- Where a drone's centre fuselage meets its slim tail cone, something must keep the thin round joint in shape. This part does that.
- It sits against the end of the fuselage's spigot, inside the cone. The cone leaves an oval 119 mm wide, from height 59 to 155 mm above the belly datum.
- Load: the tail bends the joint with at least 13 N m in a hard landing (0.32 kg of tailplane at 9 g, 0.45 m behind).
- Two three-core servo leads, 1.3 mm per core, pass on the centreline at height 136. They run through a push-in rubber grommet for a 12 mm hole in a 3 mm panel, and must not chafe.
- It lies 0.49 m behind the balance point, so every gram counts.
- -20 to 45 °C; 60 needed a year.

A thin shell fails at a joint by going out of round, so a flat ring in its plane is the direct answer. I cut it by laser from 3 mm plywood, which also suits the grommet, and seal it with varnish.

The outline keeps 0.5 mm from the cone's wall, so that the frame slides in with the spigot and is bonded to its end face.

The middle does little for roundness. A window of 80 × 46 mm with 20 mm corners takes out 10 cm³ of wood. It leaves about 19 mm at the sides and 16 mm at the bottom.

The 12 mm grommet hole sits above the window at height 136. There are 8 mm of wood between the two and about 12 mm over the hole, so the ring stays closed all round.

The model, in FreeCAD:

```python
"""Rear frame."""

import math
import FreeCAD as App
import Part
from FreeCAD import Vector

PLY = 3  # thickness of the plywood
FUSELAGE = [
    (-1047, 3, 146, 149, 152, 2, 2),
    (-1044, 8, 140, 149, 159, 2, 2),
    (-1034, 13, 135, 150, 165, 2, 2),
    (-1005, 15, 131, 149, 167, 2, 2),
    (-900, 20, 117, 141, 164, 2.1, 2.1),
    (-720, 31, 95, 128, 160, 2.2, 2.2),
    (-560, 48, 72, 114, 157, 2.6, 2.6),
    (-400, 70, 49, 103, 156, 2.9, 2.9),
    (-270, 85, 33, 96, 159, 3.2, 3.1),
    (-170, 93, 24, 94, 164, 3.4, 3.1),
    (-40, 100, 15, 96, 177, 3.6, 3.1),
    (110, 103, 8, 95, 182, 3.6, 3.1),
    (220, 100, 5, 90, 175, 3.4, 3.1),
    (300, 87, 6, 83, 161, 2.8, 2.8),
    (355, 67, 13, 79, 145, 2.5, 2.5),
    (390, 48, 28, 78, 126, 2.2, 2.2),
    (406, 34, 43, 78, 112, 2.1, 2.1),
    (413, 23, 56, 79, 102, 2, 2),
]
CONE_SHELL = 1.6
REAR_SEAM = -450
LAP = 10
REAR_FRAME = REAR_SEAM - LAP - PLY
GROMMET_HOLE = 12
TAIL_LEADS_Z = 136
FAIRING = 40  # close rows between two given ones


def mix(a, b, t):
    return [p + (q - p) * t for p, q in zip(a, b)]


def faired(rows):
    """Close rows on curves that pass through the given ones and never overshoot them."""
    steps = [math.hypot(b[0] - a[0], max(abs(q - p) for p, q in zip(a[1:5], b[1:5]))) for a, b in zip(rows, rows[1:])]
    rates = [[(q - p) / h for p, q in zip(a, b)] for a, b, h in zip(rows, rows[1:], steps)]
    slopes = [rates[0], *([2 * p * q / (p + q) if p * q > 0 else 0 for p, q in zip(a, b)] for a, b in zip(rates, rates[1:])), rates[-1]]
    fine = [[(1 + 2 * t) * (1 - t) ** 2 * a + t * (1 - t) ** 2 * h * p + t * t * (3 - 2 * t) * b + t * t * (t - 1) * h * q for a, b, p, q in zip(rows[k], rows[k + 1], slopes[k], slopes[k + 1])]
            for k, h in enumerate(steps) for t in (i / FAIRING for i in range(FAIRING))]
    return [*fine, list(rows[-1])]


def row_at(rows, x, inset=0):
    """The row at x, drawn in by a wall."""
    fine = faired(rows)
    k = min(max(sum(r[0] <= x for r in fine), 1), len(fine) - 1)
    a, b = fine[k - 1], fine[k]
    row = mix(a, b, (x - a[0]) / (b[0] - a[0]))
    for i, way in ((1, -1), (2, 1), (4, -1)):
        row[i] += way * inset * math.hypot(1, (b[i] - a[i]) / (b[0] - a[0]))
    return row


def arch(half, rise, fullness, count=16):
    """Evenly spaced points over half a superellipse."""
    turns = [k * math.pi / 400 for k in range(401)]
    fine = [(half * math.copysign(abs(math.cos(t)) ** (2 / fullness), math.cos(t)), rise * (math.sin(t) ** (2 / fullness) if 0 < k < 400 else 0)) for k, t in enumerate(turns)]
    run = [0]
    for a, b in zip(fine, fine[1:]):
        run.append(run[-1] + math.dist(a, b))
    points = [fine[0]]
    for k in range(1, count):
        s = run[-1] * k / count
        i = sum(r <= s for r in run) - 1
        points.append(mix(fine[i], fine[i + 1], (s - run[i]) / (run[i + 1] - run[i])))
    return [*points, fine[-1]]


def frame_outline(x, inset):
    """The fuselage's section as a chain of arcs: across to the right, height upward."""
    _, half, low, mid, high, above, below = row_at(FUSELAGE, x, inset)
    upper, lower = arch(half, high - mid, above, 24), arch(half, low - mid, below, 24)
    points = [Vector(y, mid + z, 0) for y, z in upper + lower[-2::-1]]
    arcs = [Part.Arc(*points[k:k + 3]).toShape() for k in range(0, len(points) - 1, 2)]
    return Part.Face(Part.Wire(arcs))


frame = frame_outline(REAR_FRAME, CONE_SHELL + 0.5).extrude(Vector(0, 0, PLY))

window = Part.makeBox(80, 46, PLY, Vector(-40, 99 - 23, 0))
window = window.makeFillet(20, [e for e in window.Edges if abs(e.Length - PLY) < 1e-6])
grommet_hole = Part.makeCylinder(GROMMET_HOLE / 2, PLY, Vector(0, TAIL_LEADS_Z, 0))

result = frame.cut(window).cut(grommet_hole)
Part.show(result)
```
